- Holds one hook of a door spring clear of a moving arm. Each furnace has four, so 6,000 a year.
- Datum: the post's seat, a flat steel sheet.
- An M5 stud stands up to 6 mm out of the seat, with a short plain neck at its root. The post screws on to it from outside with a spanner.
- Two of the four sit on a fixed wall, where the hook's middle lies 20 mm from the seat. Two sit on a swinging arm, where it lies 16.3 mm away. One design should serve both.
- The hook is 2.2 mm wire, bent to 15.6 mm inside, and pulls with 86 N square to the post. It turns a little on the post as the door moves and must not slip off.
- Warm, dry air; no upkeep.

One post has to suit two hook heights, so its groove is long: a 6 mm neck from 13 to 21 mm above the seat. On the arm the hook runs near the middle; on the wall it lies against the outer collar. That collar, 9.5 mm across and 2 mm thick, keeps it on.

The hook pulls at most 7 mm from the neck's root. The bending stress is 86 x 7 / 21.2 = 28 MPa, so stainless 303 is ample, and it turns well from hexagon bar.

The lower 13 mm stays hexagonal, 10 mm across flats. It gives the spanner its grip and the post a broad foot against tilting. The M5 thread is 8 mm deep, longer than either stud, and a relief of 5.2 mm by 1 mm clears the stud's plain neck so that the foot seats fully.

CAD program (CadQuery, mm):

```python
"""Spring post."""

import math

import cadquery as cq

STUD_RELIEF = (5.2, 1)
POST_HEX = 10
POST_L = 23
POST_NECK = 6
NECK_SPAN = (13, 21)
STOP_D = 9.5

post = (
    cq.Workplane("XY")
    .polygon(6, POST_HEX / math.cos(math.pi / 6))
    .extrude(NECK_SPAN[0])
    .faces(">Z").workplane()
    .circle(POST_NECK / 2)
    .extrude(NECK_SPAN[1] - NECK_SPAN[0])
    .faces(">Z").workplane()
    .circle(STOP_D / 2)
    .extrude(POST_L - NECK_SPAN[1])
)

post = (
    post
    .faces("<Z").workplane().hole(2 * 2.5, 8)
    .faces("<Z").workplane().hole(2 * 2.1, 10)
    .faces("<Z").workplane().hole(*STUD_RELIEF)
)

result = post
```
